A small fin stands on the left shoulder of a toy robot's chest, as an ornament.
- Datum: the toy's middle plane and the floor. The fin stands in the seam between the chest's front and back.
- The chest offers a notch there, 4.9 mm wide (29.55 to 34.45 mm left of the middle) and 3.3 mm from front to back. It goes through a wall whose top is at 236.4 mm and whose underside is at 234.9 mm.
- It is laid in from behind before the back is closed, and must then not pull out.
- Toward the head, a raised block of the chest leans inward from 28 mm off the middle at the notch.
- Under the notched wall, the room ends outward at the chest's side wall, 35.6 mm left of the middle.
- The left arm turns past on the outside, no nearer than 45 mm left of the middle.
- Nothing else is near, up to 320 mm height.
- Children grab it, and the packed toy is dropped from 1 m. No sharp points.
- 60,000 a year.

The closing seam can do the holding. The fin has a neck 4.8 mm wide that fills the notch, and below it a foot 6.4 mm wide and 1.3 mm high. The foot can't pass the notch, so pulling loads the chest's wall and not a glue line. A drop of cement on the front half only stops it rattling.

It is a flat ABS slab, 3.2 mm thick throughout, so it matches the notch with 0.1 mm of play and needs no core. The gate sits on the hidden foot. Silver paint matches it to the chest.

The blade rises about 12.5 mm above the chest and leans outward, away from the head. Its inner edge starts 28.5 mm off the middle and clears the raised block. The tip's corners have a radius of 0.8 mm, and the full thickness runs right up to it, so it is blunt. Being the highest slender piece of the chest, it still has to prove itself in the drop test.

CAD program (CadQuery, mm):

```python
"""Fin, drawn lying down: Y is the height above the floor, X is measured from the toy's middle plane and negative on its left, and the seam is at Z = 0."""

import cadquery as cq

FIN_T, FIN_FOOT_X = 3.2, (-34.4, -29.6)

x0, x1 = FIN_FOOT_X
fin = (
    cq.Workplane("XY")
    .polyline([(x0 - 0.3, 236.45), (-41.2, 247.2), (-40.4, 249), (-37.6, 248.6), (-28.2, 240.2), (-28.5, 236.45), (x1, 236.45), (x1, 234.7),
               (x1 + 0.8, 234.7), (x1 + 0.8, 233.4), (x0 - 0.8, 233.4), (x0 - 0.8, 234.7), (x0, 234.7), (x0, 236.45)])
    .close()
    .extrude(FIN_T / 2, both=True)
    .edges("|Z")
    .edges(cq.selectors.BoxSelector((-45, 245, -FIN_T), (-25, 250, FIN_T)))
    .fillet(0.8)
)

result = fin
```
